A palletizing robot stands on a welded steel pedestal. This part closes the pedestal's top and carries the robot's cast base. Positions are from its centre.

- Below: four legs of 120 mm square tube, centred at (±290, ±290), and four 100 mm square rails between them, all welded to it.
- Above: the base's four feet bear from 160 to 328 mm out from both centre lines. They must stand level after welding.
- Eight M20 class 8.8 screws at (±290, ±210) and (±210, ±290), tightened to 400 N m, reach 21 mm below the feet. Rails lie directly under them.
- Two 16 × 40 mm dowels at (−250, 250) and (250, −250) stand half in this part and return the robot to its place.
- A 416 mm cable tray must pass through the middle from below.
- Tilting moment 16 kN m; dry factory floor; 300 a year.

The part needs level seats, strong threads and a large opening, and it must weld to the legs. A laser-cut S235 plate, 700 mm square, ends flush with the legs' outsides.

The blank is 25 mm thick. Welding pulls it out of flat, so four seats, each 196 mm square and open to the plate's corner, are milled 2 mm down afterwards, in one plane. The 23 mm left holds the screws' 21 mm of thread and ends them short of the rails. At 400 N m an M20 pulls about 400 / (0.2 × 0.02) = 100 kN. Over roughly 1,000 mm² of thread that is 100 MPa of shear, which mild steel bears.

The dowel holes are reamed after welding too, 0.02 mm under size, so the dowels stay in the plate when the robot is lifted off. The 420 mm opening passes the tray with 2 mm all round. Eight 9 mm holes clamp the work to the milling table.

The part in CadQuery (millimetres):

```python
"""Top plate."""

import cadquery as cq

PRESS = 0.02  # interference of the dowels


def four(x, y):
    return [(i * x, j * y) for i, j in ((1, 1), (-1, 1), (-1, -1), (1, -1))]


BIG_DOWEL = 16
PEDESTAL_W = 700
LEG_CORNER = 12
TOP_HOLE = 420
TOP_BLANK, TOP_T = 25, 23  # the top plate's four seats are milled level after welding
BASE_BOLTS = four(290, 210) + four(210, 290)
BASE_THREAD = 20  # M20, tapped through
BASE_DOWELS = four(250, 250)[1::2]  # they put the robot back in its place
TOP_CLAMPS = four(120, 215) + four(215, 120)  # for the machine's table
CLAMP_CLEAR = 9  # M8, ISO 273, medium

seats = (
    cq.Workplane("XY", origin=(0, 0, TOP_T))
    .pushPoints(four(256, 256))
    .rect(204, 204)
    .extrude(TOP_BLANK - TOP_T + 0.2)
    .edges("|Z")
    .fillet(12)
)

result = (
    cq.Workplane("XY")
    .box(PEDESTAL_W, PEDESTAL_W, TOP_BLANK, centered=(True, True, False))
    .edges("|Z")
    .fillet(LEG_CORNER)
    .cut(seats)
    .copyWorkplane(cq.Workplane("XY", origin=(0, 0, TOP_BLANK)))
    .hole(TOP_HOLE)
    .pushPoints(TOP_CLAMPS)
    .hole(CLAMP_CLEAR)
    .pushPoints(BASE_BOLTS)
    .hole(BASE_THREAD)
    .pushPoints(BASE_DOWELS)
    .hole(BIG_DOWEL - PRESS)
)
```
